A robot's computer gives off 15 W inside a closed plastic body. This part leads the heat down into the metal chassis, which the outside air cools.

- Below: a powder-coated chassis flange 48 mm wide, flat over its outer 45 mm, its upper face the datum. It has two 4.5 mm holes, 36 mm apart along the flange and 22 mm from its free edge, reached from underneath. M4 x 12 screws suit its 2.5 mm thickness.
- Above: the computer's flat metal base, 96 x 76 mm, 16 mm over the datum. A soft thermal pad of 3 W/mK, 1 mm thick when squeezed, goes between.
- Around: an opening of 46 x 66 mm in the plastic floor, its long side along the flange, centred on the two holes.
- The part may cost no more than 5 K between flange and computer, pad included.
- 200 a year.

Conduction over a short distance asks for a solid block with the largest faces that fit. Flat bar of 6061-T6, sawn to 40 x 60 x 15 mm, leaves 3 mm all round in the floor's opening and exactly the pad's 1 mm under the computer.

The block itself costs 15 W × 0.015 m / (167 W/mK × 0.0024 m²) = 0.6 K. The pad costs 15 × 0.001 / (3 × 0.0024) = 2.1 K. Together that is 2.7 K of the 5 K allowed; the rest is left for the dry joint on the flange, which is to be tested. That holds only on bare metal: the flange's powder coat, some 0.08 mm at 0.25 W/mK, would cost another 15 × 0.00008 / (0.25 × 0.0024) = 2.0 K and leave the joint 0.3 K. So the flange must be masked over 42 x 62 mm under the block before it is coated. The pad dominates, so copper would gain almost nothing.

Two M4 threads, 36 mm apart, take screws from below and pull the block flat onto the flange. They run right through, so there is no blind hole to tap. No fins are needed, since the chassis does the cooling.

CAD program (build123d, mm):

```python
"""Heat block."""

from build123d import *

SIDES = (1, -1)  # the two ways along the flange
HEAT_BLOCK = (40, 60, 15)
HEAT_AT = (88, -52)
HEAT_SCREWS = [(HEAT_AT[0], HEAT_AT[1] + side * 18) for side in SIDES]


def discs(spots, diameter, plane=Plane.XY):
    with BuildSketch(plane) as sketch:
        with Locations(*spots):
            Circle(diameter / 2)
    return sketch.sketch


with BuildPart() as part:
    Box(*HEAT_BLOCK, align=(Align.CENTER, Align.CENTER, Align.MIN))
    extrude(discs([(0, y - HEAT_AT[1]) for _, y in HEAT_SCREWS], 4), amount=HEAT_BLOCK[2], mode=Mode.SUBTRACT)

result = part.part
```
